The shallow top drawer of an office cabinet needs its front: 60,000 a year, painted to match the case.

Datum: middle of the lower edge, outer face; y inward, z up. The opening runs from x −167.5 to 167.5 and z −2 to 91, with gaps of 1.5 to 3 mm wanted. The drawer's sides have their outer faces at x ±165.5, begin at y 28 and reach z 82. Fixed tracks, 17 mm high, cross both side planes at z 35, from y 9.7 back, and the drawer can overrun 3.5 mm inwards.

A lock in the drawer below holds this one too. Its cam, 2.5 mm thick and centred on y 21.75, swings up to z 5 and sweeps x 134 to 159 on its way. The handle has two M4 screws 96 mm apart and takes a pull of 40 N. Behind the front, a stiffener of 0.8 mm steel, 302 × 24 mm and 17 mm deep, takes the same screws and carries that pull to the drawer's runners.

The front has to look flat, join the drawer sides and give the cam something to hold. One folded blank of 0.5 mm DC01 does all three. It is 332 × 89 mm, for gaps of 1.5 mm at the sides and 2 mm above and below.

The bottom flange is 42 mm deep, so the cam can come up through it. Its slot is 37 mm long, from x 124 to 161, because the cam arrives sideways on an arc. At 6.5 mm wide it leaves 2 mm on each side of the blade, so the key turns even if the two drawers don't sit quite level.

The side flanges are also 42 mm deep and lap the drawer sides by 14 mm for spot welds. Each has a 22 mm notch for the track, starting at y 6, which allows for the overrun. The top flange needs only 13 mm, with a 6 mm return that stiffens it and hides the raw edge from fingers. The 4.5 mm handle holes sit at mid-height. All holes are pierced in the flat, before folding.

CAD program (CadQuery, mm):

```python
"""Pencil front."""

import cadquery as cq

HEIGHT = 750
CASTER_H = 56
T = 0.5  # sheet of case and drawers
LIP = 19
KICK = 26
FRONT_W, FILE_H, GAP = 332, 276, 2
PENCIL_H = HEIGHT - LIP - CASTER_H - KICK - 2 * FILE_H - 4 * GAP
FLANGE, RETURN, FRONT_LAP, NARROW = 13, 6, 42, 5  # plain flange, its return, deep flanges, top of a side flange
NOTCH_Y, FRONT_NOTCH = 6, 22  # in a side flange, to pass the track
PENCIL_WALL = 82
PENCIL_RUN = 35
BACK_DROP = 8  # from the top of the drawer's sides down to where the side flanges reach full depth
HANDLE_PITCH = 96
LOCK_X = FRONT_W / 2 - 13
LOCK_L = 13
CAM_T = 2.5
CAM_CRANK = 7.5
SLOT_X, SLOT_Y, SLOT, SLOT_R = LOCK_X - 10.5, LOCK_L + CAM_CRANK + CAM_T / 2, (37, CAM_T + 4), 1
SCREW_HOLE = 4.5


def front_plan(height):
    """Front wall and side flanges, bent from one sheet; the inside radius is one thickness."""
    x = FRONT_W / 2
    return (
        cq.Workplane("XY", origin=(0, 0, 2 * T))
        .moveTo(-x, FRONT_LAP)
        .lineTo(-x, 2 * T)
        .tangentArcPoint((2 * T, -2 * T))
        .lineTo(x - 2 * T, 0)
        .tangentArcPoint((2 * T, 2 * T))
        .lineTo(x, FRONT_LAP)
        .lineTo(x - T, FRONT_LAP)
        .lineTo(x - T, 2 * T)
        .tangentArcPoint((-T, -T))
        .lineTo(-x + 2 * T, T)
        .tangentArcPoint((-T, T))
        .lineTo(-x + T, FRONT_LAP)
        .close()
        .extrude(height - 4 * T)
    )


def front_section(height):
    """Front wall with its top flange and return, and the deep bottom flange."""
    return (
        cq.Workplane("YZ")
        .moveTo(FLANGE, height - RETURN)
        .lineTo(FLANGE, height - 2 * T)
        .tangentArcPoint((-2 * T, 2 * T))
        .lineTo(2 * T, height)
        .tangentArcPoint((-2 * T, -2 * T))
        .lineTo(0, 2 * T)
        .tangentArcPoint((2 * T, -2 * T))
        .lineTo(FRONT_LAP, 0)
        .lineTo(FRONT_LAP, T)
        .lineTo(2 * T, T)
        .tangentArcPoint((-T, T))
        .lineTo(T, height - 2 * T)
        .tangentArcPoint((T, T))
        .lineTo(FLANGE - 2 * T, height - T)
        .tangentArcPoint((T, -T))
        .lineTo(FLANGE - T, height - RETURN)
        .close()
        .extrude(FRONT_W / 2 - 2 * T, both=True)
    )


def flange_outline(height, wall, run):
    """Free edge of a front's side flange (y, z): notched for the track, sloping to a narrow top."""
    low, high = run - FRONT_NOTCH / 2, run + FRONT_NOTCH / 2
    return [(FRONT_LAP, 2 * T), (FRONT_LAP, low), (NOTCH_Y, low), (NOTCH_Y, high), (FRONT_LAP, high),
            (FRONT_LAP, wall - BACK_DROP), (NARROW, height - 2 * T)]


def handle_holes(z):
    return [(-HANDLE_PITCH / 2, z), (HANDLE_PITCH / 2, z)]


def drawer_front(height, wall, run, handle_z):
    flanges = (
        cq.Workplane("YZ")
        .polyline([(0, 2 * T), *flange_outline(height, wall, run), (0, height - 2 * T)])
        .close()
        .extrude(FRONT_W, both=True)
    )
    holes = cq.Workplane("XZ").pushPoints(handle_holes(handle_z)).circle(SCREW_HOLE / 2).extrude(-T)
    return front_plan(height).intersect(flanges).union(front_section(height)).cut(holes)


slot = (
    cq.Workplane("XY")
    .center(SLOT_X, SLOT_Y)
    .rect(*SLOT)
    .extrude(T)
    .edges("|Z")
    .fillet(SLOT_R)
)

result = drawer_front(PENCIL_H, PENCIL_WALL, PENCIL_RUN, PENCIL_H / 2).cut(slot)
```
